Eighteen of the loader's pivot pins must neither turn in their bosses nor walk out endwise, and a farmer should be able to release each with two spanners. Design the piece that is fixed to the pin's end and held by one M12 screw.

The pin is 37.75 mm in diameter, of quenched and tempered 42CrMo4. It comes out through a boss 63.5 mm across, which stands 16 mm proud of the plate. The screw stands in that plate, 95 mm from the pin's centre, and takes a locknut 18 mm across flats. The pin can reach up to 10 mm beyond the boss.

Friction in the bush tries to turn the pin with up to 460 N m. The joint is outdoors, in mud and manure. Total: 3,600 a year.

The screw is 16 mm lower than the boss's face. A flat tab would need a spacer under it that gets lost, so the tab is cranked down to the plate.

The friction puts 460 / 0.095 = 4.8 kN on the screw. At the start of the crank, 36 mm from the pin, the tab is 52 mm wide. In 4.76 mm sheet it sees about 133 MPa of bending there. The force also acts 16 mm below the eye, and twists the flat beside it with 4.8 kN x 16 mm = 77 N m. It passes 12 mm above the line of the sloping crank, and twists that the other way with 58 N m, so what the nut's grip takes off one it adds to the other. The 77 N m makes 3 x 77,000 / (52 x 4.76²) = 196 MPa of shear. Together that makes √(133² + 3 x 196²) = 365 MPa, and mild steel S235 yields at 235 MPa. The tab as drawn is too weak. It must be made of 6.35 mm S355, with 9.5 mm radius inside the bends. That sees 100 MPa of bending and 110 MPa of shear, together 215 MPa of the 355 MPa it can take.

The crank lies between 36 and 68 mm from the pin. It therefore clears the boss's 31.75 mm radius and leaves flat metal under the nut.

The blank is laser-cut, with 30 mm radius round the pin and 19 mm round the screw, then bent twice. The eye is 0.3 mm over the pin, for welding round the pin's end. The pin's steel hardens and cracks beside a cold weld, so its end is first heated to about 250 °C, and cools slowly afterwards. Tab and pin are chromed together afterwards, against rust.

CAD program (FreeCAD, mm):

```python
"""Cranked tab."""

import math

import FreeCAD as App
import Part
from FreeCAD import Vector

SHEET = 4.76
GAP = 0.3  # round a bar that is welded into a cut hole
PIN_D = 37.75
TAB_REACH, TAB_EYE, TAB_END, TAB_CRANK = 95, 30, 19, (36, 68)
BOSS_PROUD = 16
CLEAR = {8: 9, 10: 11, 12: 13.5, 16: 16.5}  # holes for screws and clevis pins
STAND_R = 6.35


def make_flat_tab(t):
    # The straight sides touch both round ends at this angle from the x axis
    touch = math.acos((TAB_EYE - TAB_END) / TAB_REACH)
    c, s = math.cos(touch), math.sin(touch)
    z = -t / 2
    eye_low = Vector(TAB_EYE * c, -TAB_EYE * s, z)
    end_low = Vector(TAB_REACH + TAB_END * c, -TAB_END * s, z)
    end_high = Vector(TAB_REACH + TAB_END * c, TAB_END * s, z)
    eye_high = Vector(TAB_EYE * c, TAB_EYE * s, z)
    outline = Part.Wire([
        Part.LineSegment(eye_low, end_low).toShape(),
        Part.Arc(end_low, Vector(TAB_REACH + TAB_END, 0, z), end_high).toShape(),
        Part.LineSegment(end_high, eye_high).toShape(),
        Part.Arc(eye_high, Vector(-TAB_EYE, 0, z), eye_low).toShape(),
    ])
    blank = Part.Face(outline).extrude(Vector(0, 0, t))
    pin_hole = Part.makeCylinder((PIN_D + GAP) / 2, t, Vector(0, 0, z))
    end_hole = Part.makeCylinder(CLEAR[12] / 2, t, Vector(TAB_REACH, 0, z))
    return blank.cut(pin_hole).cut(end_hole)


def bend(shape, x, z):
    """The edge across the sheet at a corner of its section."""
    for edge in shape.Edges:
        if all(math.hypot(v.X - x, v.Z - z) < 1e-4 for v in edge.Vertexes):
            return edge
    raise ValueError("no edge at this corner")


# The upper corners of the section sit this far along from the lower ones
start, end = TAB_CRANK
shift = SHEET * math.tan(math.atan2(BOSS_PROUD, end - start) / 2)

section = [
    (-2 * TAB_EYE, BOSS_PROUD),
    (start, BOSS_PROUD),
    (end, 0),
    (2 * TAB_REACH, 0),
    (2 * TAB_REACH, SHEET),
    (end + shift, SHEET),
    (start + shift, BOSS_PROUD + SHEET),
    (-2 * TAB_EYE, BOSS_PROUD + SHEET),
]
points = [Vector(x, -2 * TAB_EYE, z) for x, z in section]
tab = Part.Face(Part.makePolygon(points + points[:1])).extrude(Vector(0, 4 * TAB_EYE, 0))

# Inside and outside of the two bends
tab = tab.makeFillet(STAND_R, [bend(tab, start, BOSS_PROUD), bend(tab, end + shift, SHEET)])
tab = tab.makeFillet(STAND_R + SHEET, [bend(tab, start + shift, BOSS_PROUD + SHEET), bend(tab, end, 0)])

result = tab.common(make_flat_tab(4 * BOSS_PROUD))
Part.show(result)
```
